Between the turning barrel and the fixed port block of our piston pump sits a replaceable plate that switches each cylinder from suction to pressure. We need 3,000 a year.

Use the block's face and the shaft's axis as datums. 0° points to the pressure side and 90° up, and the barrel turns toward rising angles at 3,000 rpm, which is clockwise as you face the block from the barrel.
- Block: ports 6 mm wide at 30 mm radius, their end centres at −63.5 and 70.5° (pressure), 116.5 and 250.5° (suction).
- Bearing cup: 42 mm across, standing 3 mm out of the block.
- Pin: 3 mm, 37.3 mm from the axis at 270°, standing 2.5 mm out.
- Barrel: its 80 mm face runs 5 mm ahead of the block. Nine openings, 6 mm wide, span 27.5° each at 30 mm radius. Dead centres are at 90 and 270°.

The barrel presses with 23 kN at 280 bar, mostly through an oil film; peaks reach 350 bar. Pressure should change over gradually, and wrong fitting must be impossible.

This is the pump's wearing face, so I make it a 5 mm disc of 42CrMo4, turned and milled, then nitrided to run on the barrel and lapped flat.

The suction side is one long slot, for easy filling. The pressure side has five openings instead. The webs between them, about 5 mm wide, tie the inner and outer rings together against oil that would spread a long slot.

A notch 2 mm wide and 0.8 mm deep reaches 4 mm ahead of each port. At dead centre a cylinder has just left one port and meets the other's notch, so its pressure changes through a small opening first.

The back touches the block only between 25 and 35 mm radius. Elsewhere it is relieved by 0.5 mm, so that leaking oil drains instead of spreading across the back and lifting the plate.

A 42.1 mm bore centres the plate on the bearing cup. The pin's slot is 3 mm deep and only in the back, so a plate turned over won't sit down.

CAD program (build123d, mm):

```python
"""Valve plate. z = 0 is the face on the barrel; the back meets the block's face at z = 5."""

from math import cos, radians, sin
from build123d import *

CUT = Mode.SUBTRACT
BASE = (Align.CENTER, Align.CENTER, Align.MIN)


def polar(radius, angle):
    return radius * cos(radians(angle)), radius * sin(radians(angle))


JOINT_Z = 136
REAR_BEARING = (20, 42, 15, 15, 12)
PITCH_R = 30
BARREL_D = 80
VALVE_Z = 131
BACK_LAND = (25, 35)
LAND_H = 0.5
KIDNEY_W = 6
PLATE_BORE = REAR_BEARING[1] + 0.1
VALVE_PIN_Y = -37.3
KEY_W = 3.2
KEY_H = 3
NOTCH_START, PORT_START, PORT_STOP, OPENING, OPENING_STEP = -75, -63.5, 70.5, 10, 31
PORT_ARCS, VALVE_NOTCHES = ([(start + a, end + a) for a in (0, 180)] for start, end in ((PORT_START, PORT_STOP), (NOTCH_START, PORT_START)))
VALVE_SLOTS = [PORT_ARCS[1], *[(PORT_START + k * OPENING_STEP, PORT_START + k * OPENING_STEP + OPENING) for k in range(5)]]
NOTCH_W, NOTCH_H = 2, 0.8


def trace(outline):
    for a, b in zip(outline, outline[1:]):
        RadiusArc(a[:2], b[:2], b[2]) if len(b) > 2 else Line(a[:2], b[:2])


def turned(outline, mode=Mode.ADD):
    """Revolves all that lies between the outline and the Z axis."""
    with BuildSketch(Plane.XZ, mode=Mode.PRIVATE) as section:
        with BuildLine():
            trace([(0, outline[0][1]), *outline, (0, outline[-1][1]), (0, outline[0][1])])
        make_face()
    revolve(section.sketch, Axis.Z, mode=mode)


def round_bar(d, z0, z1, mode=Mode.ADD):
    with Locations((0, 0, z0)):
        Cylinder(d / 2, z1 - z0, align=BASE, mode=mode)


def kidneys(arcs, width):
    """Curved slots on the pistons' circle, each from one angle to another."""
    with BuildSketch(mode=Mode.PRIVATE) as slots:
        for start, end in arcs:
            SlotArc(Edge.make_three_point_arc(*[polar(PITCH_R, a) for a in (start, (start + end) / 2, end)]), width)
    return slots.sketch


with BuildPart() as plate:
    back = JOINT_Z - VALVE_Z
    turned([(BARREL_D / 2, 0), (BARREL_D / 2, back - LAND_H), (BACK_LAND[1], back - LAND_H), (BACK_LAND[1], back)])
    round_bar(2 * BACK_LAND[0], back - LAND_H, back, CUT)
    round_bar(PLATE_BORE, 0, back, CUT)
    with BuildSketch(Plane.XY.offset(back)):
        SlotCenterPoint((0, -BARREL_D / 2), (0, VALVE_PIN_Y), KEY_W)
    extrude(amount=-KEY_H, mode=CUT)
    extrude(kidneys(VALVE_SLOTS, KIDNEY_W), back, dir=(0, 0, 1), mode=CUT)
    extrude(kidneys(VALVE_NOTCHES, NOTCH_W), NOTCH_H, dir=(0, 0, 1), mode=CUT)

result = plate.part
```
